A spray boom hangs on two lift arms. At each arm a pair of these pieces holds the hinge pin, one either side of the arm, with 33 mm between them.

The pin is 12 mm and its centre lies 28 mm in front of the boom bracket. The bracket is a 30 x 70 x 2 mm steel tube with 4 mm outside corner radii; the piece is welded to its 70 mm face, centred on the pin's height. The arm, 30 mm square, runs 15 mm past the pin and swings through 40 degrees, between 7 and 47 degrees above level.

With the boom folded, each arm pulls or pushes with 800 N along its length; allow three times that for rough ground. Spray and wash water reach everything. We need 200 a year.

Each piece takes half of 2.4 kN, so 1.2 kN. A flat 5 mm plate is ample: 20 MPa of pressure under the 12 mm pin, and under 10 MPa of bending at the foot. The thickness is there for sideways knocks and a sound weld.

The foot is 60 mm long. The bracket's face is flat for only 62 mm between its corner radii, so the weld lies fully on flat wall and reaches close to the tube's top and bottom, which carry the load better than the middle of a 2 mm face.

From the foot the sides taper to a rounded nose 16 mm beyond the pin, leaving about 10 mm of metal round the hole. The arm's corner swings at 21 mm radius and passes the bracket 7 mm clear.

The hole is 12.2 mm, so that two welded plates still line up for the pin. S235, laser-cut and tumbled; the hole is plugged for painting.

The part in CadQuery (millimetres):

```python
"""Boom lug."""

import cadquery as cq

LUG_T = 5
LUG_R = 16
PIN_HOLE = 12.2
SLEEVE = (30, 70, 2)
BOOM_SETBACK = 43

BOOM_LUG_REACH = BOOM_SETBACK - SLEEVE[0] / 2
reach = BOOM_LUG_REACH
low = -30
high = 30

result = (
    cq.Workplane("XY")
    .polyline([(-reach, low), (LUG_R, -LUG_R), (LUG_R, LUG_R), (-reach, high)])
    .close()
    .extrude(LUG_T)
    .edges("|Z and >X")
    .fillet(11)
    .faces(">Z")
    .workplane(origin=(0, 0, 0))
    .hole(PIN_HOLE)
)
```
